We need the cross rail that closes the cabinet's front frame above and below its two doors. One design should serve both places; 120 a year.

It joins two upright posts, 40 mm square, whose facing sides are 780 mm apart. Take the rail's mid-length and the frame's front face as datum. In the face toward the doors:
- an M6 pivot screw for each door, 375 mm to either side and 10 mm behind the front;
- at the top only, two magnet catches centred 90 mm to either side, each held by two M4 screws 30 mm apart, 28 mm behind the front.

Each door weighs about 3 kg. The upper rail also carries up to 500 N from the deck at each of two points, 140 mm either side of the middle. The frame is welded, left bare and wiped with a damp cloth.

A welded frame that is left bare and wiped down points to stainless 304. Box section 40 x 40 x 3 matches the posts, so their faces run flush, and it only has to be sawn to 780 mm and drilled.

Two loads of 500 N, each 250 mm from its end, bend the rail with 125 N m. With a catch hole in one wall the section modulus is about 4,300 mm³, so the stress stays under 30 MPa.

A 3 mm wall gives an M6 thread only three turns and an M4 about four, so the holes are sized for blind rivet nuts: 9 mm for M6 and 6 mm for M4. They go through one wall only. The pivot hole ends 14.5 mm from the rail's centreline, just inside the flat, which ends at 15 mm where the 5 mm corner begins.

The holes are symmetrical about mid-length, so the same rail turned over serves at the top. At the bottom the catch holes stay unused.

CAD program (FreeCAD, mm):

```python
"""Door rail, drawn as it lies below the doors: the origin is at mid-length on its centreline, the frame's front face is y = -20, and the drilled face is up."""

import FreeCAD as App
import Part
from FreeCAD import Vector

RIVET_NUT = {4: (6, 10), 6: (9, 14)}  # hole, length
CAB_X, CAB_Y = 430, 420  # half length, half depth
TUBE, TUBE_WALL, TUBE_R = 40, 3, 5
POST_Y = CAB_Y - TUBE / 2
BAY_X = CAB_X - TUBE
DOOR_GAP = 5
PIVOT_IN = 10
PIVOT_X, PIVOT_Y = BAY_X - DOOR_GAP - PIVOT_IN, CAB_Y - PIVOT_IN
DOOR_CATCH_X = 90
CATCH_W = 16
CATCH_SCREWS = 30


def bar(length, width, height, r):
    """Solid bar along x, centred, with its long edges rounded."""
    box = Part.makeBox(length, width, height, Vector(-length / 2, -width / 2, -height / 2))
    return box.makeFillet(r, [e for e in box.Edges if e.BoundBox.XLength > length / 2])


def bore(shape, diameter, z0, z1, points):
    return shape.cut([Part.makeCylinder(diameter / 2, z1 - z0, Vector(x, y, z0)) for x, y in points])


def tube(length, width=TUBE, height=TUBE, wall=TUBE_WALL, r=TUBE_R):
    """Box section along x, centred."""
    return bar(length, width, height, r).cut(bar(length, width - 2 * wall, height - 2 * wall, r - wall))


PIVOT_HOLES = [(u * PIVOT_X, POST_Y - PIVOT_Y) for u in (-1, 1)]
DOOR_CATCH_HOLES = [(u * DOOR_CATCH_X + v * CATCH_SCREWS / 2, CATCH_W / 2) for u in (-1, 1) for v in (-1, 1)]


def make_door_rail():
    rail = tube(2 * BAY_X)
    rail = bore(rail, RIVET_NUT[6][0], 0, TUBE, PIVOT_HOLES)
    rail = bore(rail, RIVET_NUT[4][0], 0, TUBE, DOOR_CATCH_HOLES)
    return rail


result = make_door_rail()
Part.show(result)
```
